Between the shoulder and elbow of a robot arm, this link spans 808 mm from face to face and carries 760 N m of steady bending at the shoulder end, 1,150 at peak, falling to about 300 at the elbow. The shoulder's face is 183 mm across, with a 140 × 12 mm bore, sixteen M6 threads 14 mm deep on a 162 mm circle and a 4 mm pin at radius 81 mm, 11.25° from the first thread, and is reached only from the link's side; the elbow's face is 145 mm across, with a 96 × 6 mm bore, a 4 mm pin at radius 56 mm in line with the first M6 thread, and eight M8 × 25 screws on a 112 mm circle through its 11 mm wall from inside, the first 22.5° from the pin. A silicone band, moulded 188 mm across outside and 178 mm inside, is stretched over the flange at the shoulder end and hides its screws. An 8 mm wire bundle runs inside, customers clip hoses outside at two places, and 1,000 a year are needed indoors.

Bending is greatest at the shoulder, so the tube starts at Ø149 and tapers to Ø130 at 660 mm, then flares to meet the elbow's 145 mm. With a 6 mm wall the peak of 1,150 N m gives only 12 MPa at the root; the diameter is there for stiffness.

I cast it in A356 in a gravity die on a sand core, which makes flanges, taper and pads in one piece. Both ends are then turned, with 5 mm spigots to centre them.

The root flange is Ø182 and 10 mm thick. Its M6 heads leave a 152 mm circle free inside them, so the tube passes with 1.5 mm to spare and a key can come in alongside. The tip flange is 16 mm thick and tapped M8 for the screws from inside the elbow.

Two raised pads take M4 hose clips. A boss behind each leaves 2.6 mm of metal under its hole, so no water gets in.

The model, in FreeCAD:

```python
"""Upper arm tube."""

import FreeCAD as App
import Part
from FreeCAD import Vector
import math


def polar(r, angle, z=0):
    return Vector(r * math.cos(math.radians(angle)), r * math.sin(math.radians(angle)), z)


UPPER_ARM = 1000
PITCH = {2: 0.4, 2.5: 0.45, 3: 0.5, 4: 0.7, 5: 0.8, 6: 1, 8: 1.25, 10: 1.5, 12: 1.75}
CLEAR = {2: 2.4, 2.5: 2.9, 3: 3.4, 4: 4.5, 5: 5.5, 6: 6.6, 8: 9, 10: 11, 12: 13}
SINK = 0.5  # the pads' holes are cut from this far above the pads
DOWEL_SLIP = 4.1
LEAD_IN = 0.5
CORE_R = 3  # inside corners of the castings
PILOT_PLAY = 0.1  # taken off the spigots between two links

# joint's axis to the branch's face
SHOULDER_BRANCH = 106
ELBOW_BRANCH = 86

ARM_SPIGOT, ARM_SPIGOT_WALL = 5, 5
PAD_RISE, PAD_SLOPE, PAD_M, PAD_THREAD = 2, 9, 4, 6  # pads for hose clips
BAND_WALL = 3  # the flange's radius is this much less than the moulded band's outside

# A cast tube along z, from its root's face at z = 0; the pads lie toward -x.
length = UPPER_ARM - SHOULDER_BRANCH - ELBOW_BRANCH
root_d = 149
waist_d, waist_z = 130, 660
tip_d = 146 - 1
pads = (194, 521)
pad = (76, 26)  # length and width of a pad's top
flange_d = 188 - 2 * BAND_WALL
wall = 6
root_pilot, root_t = 140, 10
root_pcd, root_n, root_m = 162, 16, 6
root_dowel = (81, 11.25)
tip_pilot, tip_t = 96, 16
tip_pcd, tip_n, tip_m, tip_start = 112, 8, 8, 22.5
tip_dowel = (56, 0)
lean = math.degrees(math.atan2(root_d - waist_d, 2 * waist_z))


def radius(z):
    return (root_d + (waist_d - root_d) * z / waist_z) / 2


def turned(edges):
    return Part.Face(Part.Wire(edges)).revolve(Vector(0, 0, 0), Vector(0, 0, 1), 360)


def outline(corners):
    """The closed outline through the points (r, z)."""
    return Part.makePolygon([Vector(r, 0, z) for r, z in corners + corners[:1]]).Edges


def arm_body(inset):
    """The tube's full length: a long taper to the waist, then a flare to the tip."""
    start = Vector(root_d / 2 - inset, 0, 0)
    waist = Vector(waist_d / 2 - inset, 0, waist_z)
    end = Vector(tip_d / 2 - inset, 0, length)
    # the flare's arc leaves the waist along the taper
    tangent = (waist - start).normalize()
    chord = end - waist
    size = chord.Length
    bisector = tangent + chord * (1 / size)
    middle = waist + bisector * (size / bisector.Length ** 2)
    taper = Part.makeLine(start, waist)
    flare = Part.Arc(waist, middle, end).toShape()
    rest = Part.makePolygon([end, Vector(0, 0, length), Vector(0, 0, 0), start])
    return turned([taper, flare] + rest.Edges)


def rounded_rectangle(l, w, r, z):
    corners = ((1, 1, 0), (-1, 1, 90), (-1, -1, 180), (1, -1, 270))
    arcs = [Part.makeCircle(r, Vector(x * (l / 2 - r), y * (w / 2 - r), z), Vector(0, 0, 1), angle, angle + 90)
            for x, y, angle in corners]
    edges = []
    for k, arc in enumerate(arcs):
        edges += [Part.makeLine(arcs[k - 1].Vertexes[-1].Point, arc.Vertexes[0].Point), arc]
    return Part.Wire(edges)


def pad_faces():
    return [App.Placement(Vector(-radius(z) - PAD_RISE, 0, z), App.Rotation(Vector(0, 1, 0), lean - 90)) for z in pads]


def arm_skin():
    block = Part.makeLoft([rounded_rectangle(pad[0] + 4 * down, pad[1] + 2 * down, 5 + down, -down)
                           for down in (0, PAD_SLOPE)], True, True)
    return arm_body(0).multiFuse([block.transformed(face.toMatrix()) for face in pad_faces()]).removeSplitter()


def arm_room():
    """The cored inside, with a boss behind each pad so that its hole stays blind."""
    room = arm_body(wall).common(Part.makeCylinder(root_d, length - tip_t - root_t, Vector(0, 0, root_t)))
    ends = [e for f in room.Faces if isinstance(f.Surface, Part.Plane) for e in f.Edges]
    room = room.makeFillet(CORE_R, ends)
    depth = PAD_THREAD + PAD_RISE
    boss = Part.makeCone(PAD_M, 3 * PAD_M, depth, Vector(0, 0, -PAD_RISE - depth))
    return room.cut([boss.transformed(face.toMatrix()) for face in pad_faces()])


root, tip = (root_pilot - PILOT_PLAY) / 2, (tip_pilot - PILOT_PLAY) / 2
root_flange = turned(outline([
    (0, -ARM_SPIGOT), (root - LEAD_IN, -ARM_SPIGOT), (root, -ARM_SPIGOT + LEAD_IN), (root, 0),
    (flange_d / 2, 0), (flange_d / 2, root_t), (0, root_t)]))
tip_spigot = turned(outline([
    (0, length), (tip, length), (tip, length + ARM_SPIGOT - LEAD_IN),
    (tip - LEAD_IN, length + ARM_SPIGOT), (0, length + ARM_SPIGOT)]))
tube = arm_skin().multiFuse([root_flange, tip_spigot]).removeSplitter()
tube = tube.cut(arm_room())

# root: bore, screws and dowel
holes = [Part.makeCylinder(root_pilot / 2 - ARM_SPIGOT_WALL, root_t + ARM_SPIGOT, Vector(0, 0, -ARM_SPIGOT))]
for k in range(root_n):
    holes.append(Part.makeCylinder(CLEAR[root_m] / 2, root_t, polar(root_pcd / 2, 360 * k / root_n)))
holes.append(Part.makeCylinder(DOWEL_SLIP / 2, root_t, polar(*root_dowel)))

# tip: bore, screws and dowel
z_tip = length - tip_t
holes.append(Part.makeCylinder(tip_pilot / 2 - ARM_SPIGOT_WALL, tip_t + ARM_SPIGOT, Vector(0, 0, z_tip)))
for k in range(tip_n):
    holes.append(Part.makeCylinder(tip_m / 2, tip_t, polar(tip_pcd / 2, tip_start + 360 * k / tip_n, z_tip)))
holes.append(Part.makeCylinder(DOWEL_SLIP / 2, tip_t, polar(*tip_dowel, z_tip)))
tube = tube.cut(holes)

# tapped holes in the pads
thread = PAD_THREAD + SINK
for face in pad_faces():
    top = face.Base - Vector(SINK, 0, 0)
    for d, depth in ((PAD_M, thread), (PAD_M - PITCH[PAD_M], thread + 2 * PITCH[PAD_M])):
        tube = tube.cut(Part.makeCylinder(d / 2, depth, top, Vector(1, 0, 0)))

result = tube.removeSplitter()
Part.show(result)
```
